Petrol spilt while fuelling must not reach the polycarbonate deck of an unmanned aircraft. Design the surround for its filler: it sits in a 32.5 mm hole in the 2 mm deck, which falls 2.5 degrees outboard, and the filler valve stands in it on a 19 mm shoulder, with a 16 mm body passing down. Whatever is spilt has to run off through a soft hose of 4 mm bore below the deck. It lives outdoors, and 40 are needed a year.

Nylon bears petrol, and printing it from powder makes cup and hose nipple in one piece, with no joint to leak.

The cup is 32 mm outside and 28 mm inside, and its floor lies 7 mm below the deck. Round the valve's 19 mm shoulder that leaves a channel 4.5 mm wide. A 36 mm rim, 1.5 mm high, laps the deck round the hole, takes the glue and covers the cut edge of the plastic.

The floor is 3 mm thick, with a 16.2 mm hole for the valve's body. The valve's shoulder is glued down on the floor all round with petrol-proof epoxy, for the 0.1 mm gap round the body would otherwise let petrol into the fuselage. The nipple stands 12 mm off centre on the outboard side, where the deck's slope collects the liquid. It is 5 mm outside, so that the hose grips it, with a 2.5 mm bore, and reaches 6 mm below the floor.

The model, in build123d:

```python
"""Scupper. A drained cup in the deck, in whose floor the filler stands. Its rim lies on z = 0."""

from build123d import *

NIPPLE = (5, 2.5, 6)
PORT_D = 16
SCUPPER = (36, 32, 28, 7)


def rod(d, start, way, length):
    return Solid.make_cylinder(d / 2, length, Plane(start, z_dir=way))


def point(place, x=0, y=0, z=0):
    return (place * Pos(x, y, z)).position


def way(place, x, y, z):
    return point(place, x, y, z) - place.position


OVER = Rot(0, 180, 0)


def hole_at(place, d, depth):
    """What a drill takes out, from a place's origin against its z."""
    return rod(d, place.position, way(place, 0, 0, -1), depth)


def rounded(points, radius):
    """A face through corners, all rounded."""
    face = Face(Wire.make_polygon([(*p, 0) for p in points]))
    return face.fillet_2d(radius, face.vertices()) if radius else face


def turned(*profile):
    """A round piece about z, from the corners (diameter, z) of its section."""
    with BuildPart() as part:
        with BuildSketch(Plane.XZ):
            add(rounded([(d / 2, z) for d, z in profile], 0))
        revolve(axis=Axis.Z)
    return part.part


SCUPPER_DRAIN = Pos(SCUPPER[2] / 2 - 2, 0, -SCUPPER[3] - 3 - NIPPLE[2]) * OVER  # on its low, outboard side

rim, outside, bore, deep = SCUPPER
with BuildPart() as part:
    add(turned((bore, 1.5), (rim - 1, 1.5), (rim, 1), (rim, 0), (outside, 0), (outside, -deep - 3), (PORT_D + 0.2, -deep - 3), (PORT_D + 0.2, -deep), (bore, -deep)))
    add(hole_at(SCUPPER_DRAIN, NIPPLE[0], NIPPLE[2] + 1))
    add(hole_at(SCUPPER_DRAIN, NIPPLE[1], NIPPLE[2] + 4), mode=Mode.SUBTRACT)

result = part.part
```
